- 250,000 a year are needed, five to a bar.
- Job: hold patch cords that run sideways across the front of a rack. A cord goes in and out sideways, its plug never threaded through, and must not roll out.
- Datum: the flat vertical panel face it sits on, at the middle of its height.
- Held by two 3 mm rivets at 10 mm above and below the middle. Their 5.5 mm heads are on the cord side, and an anvil must reach them.
- Room: 44.45 mm in height, centred; 73 mm forward of the face.
- Contents: 30 cords of 6 mm, filling half the opening at most.
- Loads: 10 N of cords for good; now and then a 50 N pull, either down, centred 30 mm from the face, or forward, without permanent bend.
- Cord jackets must not be marked. Dry indoor air.

Cords must enter sideways yet stay put, so this is an open loop with unequal arms. The lower arm, 60 mm long, is the shelf. Its tip ends in a lip turned out by 30 degrees, which stands in front of the 50 mm upper arm's tip. The slanted mouth between them is about 11 mm clear. The opening of about 1,950 mm² takes 34 cords at half fill.

The 50 N pull gives 50 × 29 / 6.5 = 223 MPa at the root of a 10 × 2 mm strip. Mild steel may yield there, so I use S355 in its cold-forming grade, bent to 2.5 mm inside radius.

A multi-slide pierces, parts and folds each loop from strip. Rolled edges and tumbled, rounded ends give at least 0.45 mm radius where cords rub. The two 3.2 mm holes sit 5.4 mm clear of the bends, and the open sides let the anvil in.

The model, in CadQuery:

```python
"""Loop. The base stands on z = 0, the panel face, with the long arm toward +y, which is down in the rack."""

import cadquery as cq
from math import cos, isclose, radians, sin, sqrt, tan

LOOP_WIDTH, LOOP_T = 10, 2
LOOP_BEND_R = 2.5  # inside radius, across the rolling direction; S355MC needs less than one thickness
EDGE_R = 0.45  # least radius that a cord meets, 0.5 with the coat: rolled along the strip, tumbled at its cut ends
BASE, SHORT_ARM, LONG_ARM = 43, 50, 60  # outside sizes
SHORT_TIP, LONG_TIP = 17, 18  # from the outside of the arm
LIP_LENGTH, LIP_ANGLE = 12, 30
END_R = 6
RIVET_PITCH = 20
RIVET_HOLE = 3.2

mid = LOOP_T / 2
arm = BASE / 2 - mid
tip = (SHORT_TIP - BASE / 2, SHORT_ARM - mid)
knee = (BASE / 2 - LONG_TIP, LONG_ARM - mid)
lip = (knee[0] - LIP_LENGTH * cos(radians(LIP_ANGLE)), knee[1] + LIP_LENGTH * sin(radians(LIP_ANGLE)))

bend_r = LOOP_BEND_R + mid
knee_run = bend_r * tan(radians(LIP_ANGLE / 2))  # from the knee's corner to the ends of its bend
small, large = LOOP_BEND_R, LOOP_BEND_R + LOOP_T

# Bends from the short arm's tip to the lip: centre, first and last angle, outside and inside radius
bends = [
    ((-arm + bend_r, tip[1] - bend_r), 90, 180, large, small),
    ((-arm + bend_r, mid + bend_r), 180, 270, large, small),
    ((arm - bend_r, mid + bend_r), 270, 360, large, small),
    ((arm - bend_r, knee[1] - bend_r), 0, 90, large, small),
    ((knee[0] + knee_run, knee[1] + bend_r), 270, 270 - LIP_ANGLE, small, large),
]


def on_bend(centre, radius, angle):
    """Point of a bend, in the plane of the strip's profile."""
    return (centre[0] + radius * cos(radians(angle)), centre[1] + radius * sin(radians(angle)))


# The strip, from the first bend to the last
centre, first, last, outside, inside = bends[0]
strip = cq.Workplane("YZ", origin=(-LOOP_WIDTH / 2, 0, 0)).moveTo(*on_bend(centre, inside, first))
for centre, first, last, outside, inside in bends:
    strip = strip.lineTo(*on_bend(centre, outside, first)).threePointArc(
        on_bend(centre, outside, (first + last) / 2), on_bend(centre, outside, last)
    )
for centre, first, last, outside, inside in reversed(bends):
    strip = strip.lineTo(*on_bend(centre, inside, last)).threePointArc(
        on_bend(centre, inside, (first + last) / 2), on_bend(centre, inside, first)
    )
loop = (
    strip.close()
    .extrude(LOOP_WIDTH)
    .edges("not |X")
    .filter(lambda edge: not isclose(edge.Length(), LOOP_T, abs_tol=1e-5))
    .fillet(EDGE_R)
)

# Rounded ends and edges, which spare the cords
shoulder = sqrt(END_R**2 - (LOOP_WIDTH / 2) ** 2) - END_R
for end, angle, length in (
    (tip, 0, tip[0] + arm - bend_r),
    (lip, 180 - LIP_ANGLE, LIP_LENGTH - knee_run),
):
    tongue = (
        cq.Workplane("XY", origin=(0, 0, -mid))
        .moveTo(-LOOP_WIDTH / 2, -length)
        .lineTo(LOOP_WIDTH / 2, -length)
        .lineTo(LOOP_WIDTH / 2, shoulder)
        .threePointArc((0, 0), (-LOOP_WIDTH / 2, shoulder))
        .close()
        .extrude(LOOP_T)
        .edges("not (|Z or |X)")
        .fillet(EDGE_R)
    )
    loop = loop.union(tongue.rotate((0, 0, 0), (1, 0, 0), angle).translate((0, *end)))

# Rivet holes
rivets = cq.Workplane("XY").rarray(1, RIVET_PITCH, 1, 2).circle(RIVET_HOLE / 2).extrude(LOOP_T)
loop = loop.cut(rivets)

result = loop
```
